Design the fixed half of a drone's arm coupling. Crews plug the arm in and out at every job, often in rain and dirt. Depths are from the mouth.

- Body side: a tube of 42 mm outside and 40.4 mm bore ends at depth 18, in a 48 mm neck. Four M2.5 screws pass it at depth 31, at 45 degrees to the key.
- Arm side: a spigot enters 44 mm, with a 32.88 mm land at its nose and a 37.88 mm land over the first 11 mm. The larger land carries an O-ring at depth 6. A 4 x 8 mm key pin at depth 31 clocks the spigot.
- An M46 x 2 nut engages the first 8 mm. A 43 x 2 mm O-ring at depth 9.5 drags in it.
- A connector of 27.9 mm, with a 24 mm neck behind, fills depths 46 to 50. A 2 mm pin at depth 48, opposite the key, clocks it.

The joint carries 31 N m. Quantity: 480 a year.

Two bores set apart carry the moment: 33 mm deep inside and 38 mm at the mouth. Over about 39 mm, 31 N m becomes some 800 N at each. Thread and both bores are turned in one chucking, so they share an axis.

The part is 6061-T6 bar, hard anodised because it is mated so often. The step has a second use: the spigot's O-ring sits on the large land and passes only a 20 degree lead-in, never the key's hole or an edge deeper in.

Outside, the 8 mm thread is unbroken. A 3 mm groove behind it holds the drag ring. A collar of 48 mm, 2 mm wide, stops on the tube, and a 40.2 mm tail reaches 34 mm into it, bonded with 0.1 mm of glue a side.

Between depths 36 and 44.5 the tail is waisted to 35.4 mm to save weight, which leaves a 1.2 mm wall. The connector stops on a shoulder at depth 50. The jig places the screw, key and pin holes.

The part in FreeCAD (millimetres):

```python
"""Arm socket. z runs outward along the arm from the drone's centre; the mouth is at z = 329, so a depth is 329 - z."""

import FreeCAD as App
import Part
from FreeCAD import Vector
from math import cos, radians, sin, tan


def sind(a): return sin(radians(a))


def cosd(a): return cos(radians(a))


def tand(a): return tan(radians(a))


def polar(r, a): return (r * cosd(a), r * sind(a))


GLUE = 0.2
STUB_END = 311
STUB_D = 48
STUB_SCREW_S = 298
COLLAR_SCREW_ANGLES = (45, 135, 225, 315)
STUB_TUBE_D, TUBE_WALL = 42, 0.8
SOCKET_IN, SOCKET_SEAT, SOCKET_FACE, SOCKET_COLLAR = 277, 283, 329, 2
PILOT_D = 33
LAND_D = 38
CONTACT_D = 28
STEP_S = 303
SOCKET_WAIST, SEAL_LEAD = (35.4, 284.5, 293), (0.6, 20)  # diameter, from, to; depth and angle of the mouth's lead-in
INSERT_SEAT = 279
INSERT_NECK = 24
INSERT_PIN = (2, 6)
INSERT_PIN_S = (281, 290)
UNION_THREAD = (46, 2)
LOCK_S = 319.5
LOCK_GROOVE = (43.4, 3)
KEY_S = 298
KEY_D = 4


def section(points):
    """A closed half section of (radius, height) points, to revolve."""
    corners = [Vector(r, 0, z) for r, z in points]
    return Part.Face(Part.makePolygon(corners + corners[:1]))


def holes_round(z, r, d, depth, angles=COLLAR_SCREW_ANGLES):
    return [Part.makeCylinder(d / 2, depth, Vector(*polar(r, a), z), Vector(*polar(-1, a), 0)) for a in angles]


def band(outside, inside, start, end):
    base = Vector(0, 0, start)
    return Part.makeCylinder(outside / 2, end - start, base).cut(Part.makeCylinder(inside / 2, end - start, base))


SOCKET_TAIL_D, THREAD_CHAMFER = STUB_TUBE_D - 2 * TUBE_WALL - GLUE, 0.7 * UNION_THREAD[1]
SOCKET_TAIL = [(SOCKET_TAIL_D / 2 - 0.5, SOCKET_IN), (SOCKET_TAIL_D / 2, SOCKET_IN + 0.5), (SOCKET_TAIL_D / 2, STUB_END), (STUB_D / 2, STUB_END)]
SOCKET_NOSE = [(UNION_THREAD[0] / 2 - THREAD_CHAMFER, SOCKET_FACE), (UNION_THREAD[0] / 2, SOCKET_FACE - THREAD_CHAMFER), (UNION_THREAD[0] / 2, STUB_END + SOCKET_COLLAR), (STUB_D / 2, STUB_END + SOCKET_COLLAR)]
SOCKET_BORE = [(LAND_D / 2 + SEAL_LEAD[0], SOCKET_FACE), (LAND_D / 2, SOCKET_FACE - SEAL_LEAD[0] / tand(SEAL_LEAD[1])), (LAND_D / 2, STEP_S + LAND_D - PILOT_D), (PILOT_D / 2, STEP_S), (PILOT_D / 2, SOCKET_SEAT),
               (CONTACT_D / 2, SOCKET_SEAT), (CONTACT_D / 2, INSERT_SEAT), (INSERT_NECK / 2 + 1, INSERT_SEAT), (INSERT_NECK / 2 + 1, SOCKET_IN)]
SOCKET_HOLES = holes_round(STUB_SCREW_S, SOCKET_TAIL_D / 2, 2.5, 3.8)  # tap
SOCKET_HOLES += holes_round(INSERT_PIN_S[0], SOCKET_TAIL_D / 2, INSERT_PIN[0] + GLUE / 4, 6.5, [270])
SOCKET_HOLES += holes_round(KEY_S, SOCKET_TAIL_D / 2, KEY_D + GLUE / 4, 4, [90])  # ream

socket = section(SOCKET_TAIL + SOCKET_NOSE[::-1] + SOCKET_BORE).revolve(Vector(0, 0, 0), Vector(0, 0, 1), 360)
socket = socket.cut(band(STUB_D, LOCK_GROOVE[0], LOCK_S - LOCK_GROOVE[1] / 2, LOCK_S + LOCK_GROOVE[1] / 2))
socket = socket.cut(band(STUB_D, *SOCKET_WAIST))
socket = socket.cut(SOCKET_HOLES)

result = socket
Part.show(result)
```
